Behind the carriage of a wood router a motor and belt drive stand on a level plate, 370 mm wide, 195 mm deep and 20 mm thick. They need a roof and a rear wall against dust and fingers; other guards close the sides.

Datum: the plate's top edge where it meets the carriage, at mid-width. There are M6 threads at x = -90, 0 and 90, in the plate's rear edge at z = -10 and in the carriage's back at z = 265. The drive reaches z = 200.

The roof, at about z = 290, carries a terminal box of 2.7 kg with four M5 screws at x = 5 and 85, y = 100 and 180. Four cable glands come through below it at y = 140, x = -3, 29, 61 and 93. A drag chain's end sits at z = -88, on M5 screws at x = -49, y = 230 and 370; up to 0.7 m of chain hangs from it at 3 kg/m. Below the plate a fixed box comes within 125 mm of the middle at the end of travel. 120 a year.

Roof, rear wall and chain shelf can be one sheet: 3 mm DC01, laser-cut and bent three times, then powder-coated. A 40 mm flange at the front lies against the carriage, and the rear wall lies against the plate's edge.

The front screws sit inside the hood, so the rear wall has three 14 mm holes in line with them for a long key. Four 25 mm holes in the roof take the glands.

Roof and wall are 320 mm wide. From the plate's underside down, the sheet narrows to 180 mm, which clears the passing box by 35 mm. The shelf then runs 195 mm to the rear under the chain's end.

The free chain weighs about 20 N. At 100 mm from the wall it bends the shelf with 2 N m, about 8 MPa, and its overhang along the travel, centred 0.35 m beyond the chain's end at x = -85, twists it about its mid-width with 9 N m, about 17 MPa. Sheet of 3 mm carries that without a rib.

The model, in build123d:

```python
"""X drive hood."""

import math
from build123d import *

SIDES = (1, -1)  # right, left
CLEAR = {4: 4.5, 5: 5.5, 6: 6.6, 8: 9, 10: 11}  # ISO 273 medium
RAILS = {25: dict(w=23, h=22, waist=16.6, m=6, hole=7, head=11, sink=9, top=40, gap=5.5, wide=48, long=84, steel=58, along=35, across=35, deep=8),
         20: dict(w=20, h=17.5, waist=14.6, m=5, hole=6, head=9.5, sink=8.5, top=30, gap=4.6, wide=44, long=77.5, steel=50.5, along=36, across=32, deep=6)}
RACK = 22
RACK_Z = -39
BEAM_H = 200
BEAM_FACE = 985
BEAM_UNDER = 900
BEAM_TOP = BEAM_UNDER + BEAM_H
RAIL_PAD_T = 10
X_RAIL_Y = BEAM_FACE - RAIL_PAD_T
CARRIAGE_W = 320
CARRIAGE_BACK = X_RAIL_Y - RAILS[25]["top"]
DRIVE_PLATE_D = 195
DRIVE_PLATE_T = 20
DRIVE_PLATE_TOP = BEAM_TOP + RACK / 2 - RACK_Z
HOOD_BOLTS = (-90, 0, 90)
HOOD_T = 3
X_CHAIN_R = 75
CHAIN_END_BOLTS = [(36, s * 70) for s in SIDES]
X_TRAY_Z = 912
X_CHAIN_Y = 1235
X_CHAIN_FIXED = 0
X_CHAIN_MOVING = -85
HOOD_ROOF, HOOD_BOLT_Z, HOOD_SHELF, HOOD_SHELF_W, HOOD_SHELF_D = 1440, 1415, X_TRAY_Z + 2 * X_CHAIN_R - HOOD_T, 180, 195
BOX_SIZES = {"Base": (200, 140, (-70, 70)), "Gantry": (140, 140, (-50, 50)), "Head": (260, 160, (-115, -35))}  # length, width, rows of screws
BOX_BOLT = 40
GLAND_PITCH = 32
HEAD_BOX_AT = (45, 1150)
ROOF_WAYS, ROOF_WAY_D = [(HEAD_BOX_AT[0] + (k - 1.5) * GLAND_PITCH, 1075) for k in range(4)], 25  # for the glands in the head box's floor
UP = (0, 0, 1)
RIGHT = (1, 0, 0)
BACK = (0, 1, 0)
BELOW = (Align.CENTER, Align.CENTER, Align.MAX)


def frame(origin, z=UP, x=None):
    return Location(Plane(origin, x_dir=x or (BACK if abs(z[0]) > 0.9 else RIGHT), z_dir=z))


def on(normal, points):
    """Places on a face, their z pointing out of it."""
    return [frame(p, normal) for p in points]


def drill(places, d, depth):
    with Locations(*places):
        Cylinder(d / 2, depth, align=BELOW, mode=Mode.SUBTRACT)


def bent(stations, t, plane=Plane.XY, inner=0):
    """Sheet bent to an inner radius, of t if none is given. One face runs through the stations (x, y, z from, z to) of the plane; the metal lies to the right of it."""
    spots = [Vector(s[0], s[1]) for s in stations]
    ways = [(b - a).normalized() if (b - a).length else None for a, b in zip(spots, spots[1:])]
    ways = [w or ways[k - 1] for k, w in enumerate(ways)]
    ends = [[spots[k], spots[k + 1], stations[k][2:], stations[k + 1][2:]] for k in range(len(ways))]
    with BuildPart() as sheet:
        for k in range(1, len(ways)):
            turn = math.atan2(ways[k - 1].cross(ways[k]).Z, ways[k - 1].dot(ways[k]))
            if abs(turn) < 1e-6:
                continue
            radius = (inner or t) + (0 if turn > 0 else t)
            back = radius * math.tan(abs(turn) / 2)
            near = [[v + (w - v) * back / (spots[j] - spots[k]).length for v, w in zip(stations[k][2:], stations[j][2:])] for j in (k - 1, k + 1)]
            span = max(n[0] for n in near), min(n[1] for n in near)
            ends[k - 1][1], ends[k - 1][3], ends[k][0], ends[k][2] = spots[k] - ways[k - 1] * back, span, spots[k] + ways[k] * back, span
            start, out = ends[k - 1][1], ways[k - 1].cross(Vector(UP))
            edge = [plane.from_local_coords(start + out * d + Vector(0, 0, z)) for d, z in ((0, span[0]), (t, span[0]), (t, span[1]), (0, span[1]))]
            centre = plane.from_local_coords(start - out * math.copysign(radius, turn))
            revolve(Face(Wire.make_polygon(edge)), Axis(centre, plane.z_dir * math.copysign(1, turn)), math.degrees(abs(turn)))
        for way, (a, b, first, last) in zip(ways, ends):
            if (b - a).length:
                flat = [plane.from_local_coords(p + Vector(0, 0, z)) for p, z in ((a, first[0]), (b, last[0]), (b, last[1]), (a, first[1]))]
                extrude(Face(Wire.make_polygon(flat)), t, dir=plane.from_local_coords(way.cross(Vector(UP))) - plane.origin)
    return sheet.part


def strip(points, width):
    return [(*p, -width / 2, width / 2) for p in points]


BOX_BOLTS = {name: [(x, s * BOX_BOLT) for x in rows for s in SIDES] for name, (_, _, rows) in BOX_SIZES.items()}
HEAD_BOX = frame((HEAD_BOX_AT[0], HEAD_BOX_AT[1], HOOD_ROOF + HOOD_T), UP, BACK)  # x from the carriage's middle
X_CHAIN_ENDS = [Pos(X_CHAIN_FIXED, X_CHAIN_Y, X_TRAY_Z), Pos(X_CHAIN_MOVING, X_CHAIN_Y, HOOD_SHELF + HOOD_T)]  # the second from the carriage's middle


def holes_of(location, pattern, origin=(0, 0, 0)):
    return [Pos(-Vector(origin)) * location * Pos(x, y) for x, y in pattern]


roof, shelf = HOOD_ROOF - DRIVE_PLATE_TOP, HOOD_SHELF - DRIVE_PLATE_TOP
with BuildPart() as hood:
    foot = (DRIVE_PLATE_D, -DRIVE_PLATE_T)  # below it the hood is narrow, and clears the gantry's box
    add(bent(strip([(DRIVE_PLATE_D + HOOD_SHELF_D, shelf), (DRIVE_PLATE_D, shelf), foot], HOOD_SHELF_W)
             + strip([foot, (DRIVE_PLATE_D, roof), (HOOD_T, roof), (HOOD_T, roof - 40)], CARRIAGE_W), HOOD_T, Plane.YZ))
    drill([Pos(x, y - CARRIAGE_BACK, roof + HOOD_T) for x, y in ROOF_WAYS], ROOF_WAY_D, HOOD_T)
    drill(on(BACK, [(x, DRIVE_PLATE_D + HOOD_T, -DRIVE_PLATE_T / 2) for x in HOOD_BOLTS]), CLEAR[6], HOOD_T)
    drill(on(BACK, [(x, HOOD_T, HOOD_BOLT_Z - DRIVE_PLATE_TOP) for x in HOOD_BOLTS]), CLEAR[6], HOOD_T)
    drill(on(BACK, [(x, DRIVE_PLATE_D + HOOD_T, HOOD_BOLT_Z - DRIVE_PLATE_TOP) for x in HOOD_BOLTS]), 14, HOOD_T)  # for the driver
    origin = (0, CARRIAGE_BACK, DRIVE_PLATE_TOP)
    drill(holes_of(HEAD_BOX, BOX_BOLTS["Head"], origin) + holes_of(X_CHAIN_ENDS[1], CHAIN_END_BOLTS, origin), CLEAR[5], HOOD_T)

result = hood.part
```
